We need the case of a flat braking resistor that is screwed to a bare, earthed steel panel.

- Contents: an insulated heating element 53 wide, 11 high and 204 long, heated over its middle 153 mm, slid in from an end. Beyond it, each end needs 6 mm of depth for a closure, cast in place from a compound good for 250 °C.
- Panel: four tapped M4 holes on 204 x 60 mm, centred on the case. The screws must not enter the space for the element. The case is earthed through this mounting, without a wire.
- Heat: 200 W without end, in still air at 40 °C.
- Room: 240 x 90 x 18 mm, without screw heads.
- Dust and water jets must stay out (IP65).
- 20,000 a year, with little money for tools.

The case must shed 200 W and keep its ends under 250 °C, so surface decides the section. An extrusion in 6063-T6 gives it with one cheap die, and leaves only the two ends to close.

The section is 80 x 15 mm with 2 mm faces. A channel 6.5 deep along each side leaves flanges, and brings the outline to 216 mm, rounded corners aside. Over the 216 mm length that is 0.047 m², for a mean rise of about 214 K at 20 W/m²K, to 254 °C. Only the middle 153 mm is heated, so the ends run about 9 K below the mean, at 245 °C. That leaves only 5 K, and at 19 W/m²K they would reach 256 °C, so their temperature must be measured on a first sample, screwed to its panel and run at 200 W until it settles.

The side walls are 7 mm thick, so the 4.8 mm holes keep 1.1 mm of metal on either side and miss the cavity. They are lightly countersunk on top. Underneath, each has a seat 9 across and 0.8 deep for a toothed washer. The seats are cut after anodising, so they are bare and carry the earth. Where a seat reaches under the cavity, 1.2 mm of floor remains.

The model, in CadQuery:

```python
"""Housing."""

import cadquery as cq

LENGTH, WIDTH, HEIGHT = 216, 80, 15
BODY_W = 67  # across the channel floors
WALL = 2  # faces and flanges
CAVITY_W, CAVITY_H = 53, HEIGHT - 2 * WALL
CORNER_R = 0.5
HOLE_D, SINK_D, SINK_ANGLE = 4.8, 6.2, 90  # for M4 screws, ISO 4762 or ISO 7045, with ISO 7089 washers under their heads
SEAT_D, SEAT_DEPTH = 9, 0.8  # bare seats underneath, for toothed washers DIN 6798 A 4.3 (1.5 high) that earth the case to the panel
HOLES_X, HOLES_Y = 60, 204


def section():
    """The extruded profile, about its middle."""
    channels = (
        cq.Workplane("XZ")
        .rarray(WIDTH, 1, 2, 1)
        .rect(WIDTH - BODY_W, CAVITY_H)
        .extrude(LENGTH / 2, both=True)
    )
    return (
        cq.Workplane("XZ")
        .rect(WIDTH, HEIGHT)
        .rect(CAVITY_W, CAVITY_H)
        .extrude(LENGTH / 2, both=True)
        .cut(channels)
        .edges("|Y")
        .fillet(CORNER_R)
    )


housing = (
    section()
    .faces(">Z")
    .workplane(origin=(0, 0, 0))
    .rarray(HOLES_X, HOLES_Y, 2, 2)
    .cskHole(HOLE_D, SINK_D, SINK_ANGLE)
    .faces("<Z")
    .workplane(origin=(0, 0, 0))
    .rarray(HOLES_X, HOLES_Y, 2, 2)
    .hole(SEAT_D, SEAT_DEPTH)
)

result = housing
```
